The left shin of a 4.5 kg humanoid carries the knee's servo at its top and the ankle at its foot; measured from the knee axis (x to the left, y to the rear, z up), the case fills x -22.9 to 12.9, y ±20 and z -48 to 13, with a rib on each x face, 26 wide, 2.6 proud and down to z = -41, M2.5 threads in both x faces at y ±17, z -4 and -26 and at y ±11, z -45, a 28 mm horn toward -x, and a 5 mm spacer on the axis out to x = 27. The ankle axis lies at y -8, z -125, with a horn face at x = -23 (pilot 10, eight M2.5 on a 22 circle) and a 10 mm bearing whose flange seats at x = 25, facing outward; behind that axis hangs a servo 40 wide, whose top rear edge is 60 back and 48 up and swings 45 degrees upward and forward. Both drives peak at 6.3 N m, the thigh's cheeks stand at x = ±28, and three shins are made a year.

A 50 x 45 x 2 tube of 6061-T6, sawn, milled and anodised, has its inner faces at x = ±23. Extruded walls stray by a few tenths, so the seats inside are skimmed to that size. That puts one wall 0.1 mm from the servo's horn side, where six screws hold the case, and both walls at the right width for the ankle's horn and bearing.

The other wall is 10.1 mm from the case. Two holes at the lowest screw pair take long screws through 10 mm spacers, and a 5.1 mm hole lets the knee's own spacer pass.

The ankle servo's rear edge swings on a radius of about 77 mm and crosses the line of the rear wall near z = -54, so that wall ends at -52. The front wall ends at -66. Below them the sides become cheeks of 14.5 mm radius round the ankle. Windows with diagonals and 3.5 mm struts lighten the rest.

The model, in FreeCAD:

```python
"""Shin left."""

import math
import FreeCAD as App
import Part
from FreeCAD import Vector

SHIN = 125
ANKLE_Y = -8  # the ankle axis lies ahead of the shin's middle
WALL = 2  # of the tube
STRUT = 3.5
CORNER = 2  # inside radius of milled windows
FREE = 2.7  # clearance holes
SLIP = 0.3  # room round an actuator's rib


class LARGE:
    rib, rib_end, holes = 13, 41, [(17, 4), (17, 26), (11, 45)]
    horn, circle, first = 28, 22, 22.5


IDLER_SEAT = 10
SPACER_D = 5
LEAD_IN = 0.3
CHEEK = 14.5  # radius round a large horn


class SHIN_TUBE:
    half, deep, top, bar, front_end, rear_end, middle = 25, 22.5, 6, -34, -66, -52, -82


FAR = 200


def side(x):
    """The plane at x, with y and z as its coordinates; it looks along +x."""
    return App.Placement(Vector(x, 0, 0), App.Rotation(Vector(1, 1, 1), 120))


def front(y):
    """The plane at y, with x and z as its coordinates; it looks along -y."""
    return App.Placement(Vector(0, y, 0), App.Rotation(Vector(1, 0, 0), 90))


def both(points):
    """The points and their mirror images."""
    return [(s * u, v) for u, v in points for s in (-1, 1)]


def shape(points, radius=CORNER, inset=0):
    """A convex polygon with round corners, its sides set in from the points."""
    points = [Vector(u, v, 0) for u, v in points]
    arcs = []
    for i, point in enumerate(points):
        a = (points[i - 1] - point).normalize()
        b = (points[(i + 1) % len(points)] - point).normalize()
        sine = a.cross(b).Length
        inward = (a + b) * (1 / sine)
        corner = point + inward * inset
        centre = corner + inward * radius
        run = radius * (1 + a.dot(b)) / sine
        arcs.append((corner + a * run, centre - (a + b).normalize() * radius, corner + b * run))
    edges = []
    for arc, following in zip(arcs, [*arcs[1:], arcs[0]]):
        edges.append(Part.Arc(*arc).toShape())
        edges.append(Part.LineSegment(arc[2], following[0]).toShape())
    return Part.Face(Part.Wire(edges))


def rect(u0, u1, v0, v1, radius=CORNER):
    return shape([(u0, v0), (u1, v0), (u1, v1), (u0, v1)], radius)


def discs(points, diameter):
    return [Part.Face(Part.Wire(Part.makeCircle(diameter / 2, Vector(u, v, 0)))) for u, v in points]


def lobe(centre, radius, points):
    """A round end, whose tangents run to the first and the last of the points; these go anticlockwise round it."""
    def touch(point, hand):
        du, dv = point[0] - centre[0], point[1] - centre[1]
        return math.atan2(dv, du) + hand * math.acos(radius / math.hypot(du, dv))

    def at(angle):
        return Vector(centre[0] + radius * math.cos(angle), centre[1] + radius * math.sin(angle), 0)

    start, end = touch(points[0], -1), touch(points[-1], 1)
    halfway = end + (start - end) % (2 * math.pi) / 2
    sides = Part.makePolygon([at(start), *[Vector(u, v, 0) for u, v in points], at(end)])
    return Part.Face(Part.Wire([*sides.Edges, Part.Arc(at(end), at(halfway), at(start)).toShape()]))


def windows(*cells):
    """Lattice windows; each cell is given by the centre lines of the struts round it."""
    return [shape(cell, inset=STRUT / 2) for cell in cells]


def braced(u0, u1, v0, v1):
    """Two cells, with a diagonal from (u0, v0) to (u1, v1)."""
    return [(u0, v0), (u1, v0), (u1, v1)], [(u0, v0), (u1, v1), (u0, v1)]


def crossed(u0, u1, v0, v1):
    """Four cells round a cross."""
    rim = [(u0, v0), (u1, v0), (u1, v1), (u0, v1)]
    return [[a, b, ((u0 + u1) / 2, (v0 + v1) / 2)] for a, b in zip(rim, [*rim[1:], rim[0]])]


def horn_points(size):
    """The eight screws of a large horn."""
    angles = [math.radians(size.first + 45 * k) for k in range(8)]
    return [(size.circle / 2 * math.cos(a), size.circle / 2 * math.sin(a)) for a in angles]


def horn_face(size, centre):
    """Screw holes for a Dynamixel horn."""
    return discs([(centre[0] + u, centre[1] + v) for u, v in horn_points(size)], FREE)


def case_face(size):
    """Slot for an actuator's rib and holes for its flange screws; its tail points down."""
    slot = rect(-size.rib - SLIP, size.rib + SLIP, -size.rib_end - SLIP, FAR, 3)
    return [slot, *discs(both([(u, -v) for u, v in size.holes]), FREE)]


def mill(body, plane, profiles):
    """Cut the profiles through the wall in front of the plane."""
    tools = []
    for profile in profiles:
        tool = profile.extrude(Vector(0, 0, WALL))
        tool.Placement = plane
        tools.append(tool)
    return body.cut(tools)


t = SHIN_TUBE
x, y, ankle, low = t.half - WALL, t.deep - WALL, (ANKLE_Y, -SHIN), -SHIN + CHEEK - 1
bottom = -SHIN - CHEEK
shin = Part.makeBox(2 * t.half, 2 * t.deep, t.top - bottom, Vector(-t.half, -t.deep, bottom))
shin = shin.cut(Part.makeBox(2 * x, 2 * y, t.top - bottom, Vector(-x, -y, bottom)))

below = Part.makePlane(2 * FAR, FAR + t.middle, Vector(-FAR, -FAR, 0))
cheeks = [
    below.cut(lobe(ankle, CHEEK, [(t.deep, t.middle), (-t.deep, t.middle)])),
    *windows(*braced(y, -y, t.middle, t.rear_end + WALL),
             [(-y, t.middle), (y - 1, t.middle), (9, low)],
             [(-y, t.middle), (9, low), (-y, low)]),
    *discs([ankle], IDLER_SEAT),
]
for plane in (side(-t.half), side(x)):
    shin = mill(shin, plane, cheeks)

shin = mill(shin, side(-t.half), [
    *case_face(LARGE),
    lobe((0, 0), LARGE.horn / 2 + 0.5, [(LARGE.horn / 2 + 0.5, 20), (-LARGE.horn / 2 - 0.5, 20)]),
    *horn_face(LARGE, ankle),
])

# the chamfer at the mouth of the bearing seat
shin = shin.cut(Part.makeCone(IDLER_SEAT / 2 - LEAD_IN, IDLER_SEAT / 2 + LEAD_IN, 2 * LEAD_IN,
                              Vector(t.half - 2 * LEAD_IN, *ankle), Vector(1, 0, 0)))

shin = mill(shin, side(x), [
    *discs([(0, 0)], SPACER_D + 0.1),
    *discs(both([(LARGE.holes[2][0], -LARGE.holes[2][1])]), FREE),
    *windows([(0, -3), (y, -40), (-y, -40)],
             *[[(s * 5, 4), (s * y, 4), (s * y, -40), (s * 4, -10)] for s in (-1, 1)]),
])

shin = mill(shin, front(-y), [
    rect(-x, x, -FAR, t.front_end),
    *windows(*braced(x, -x, t.bar, t.top - WALL), *crossed(-x, x, t.front_end + WALL, t.bar)),
])

shin = mill(shin, front(t.deep), [  # ends above the swing of the ankle roll actuator
    rect(-x, x, -FAR, t.rear_end),
    *windows(*crossed(-x, x, t.rear_end + WALL, t.top - WALL)),
])

result = shin.removeSplitter()
Part.show(result)
```
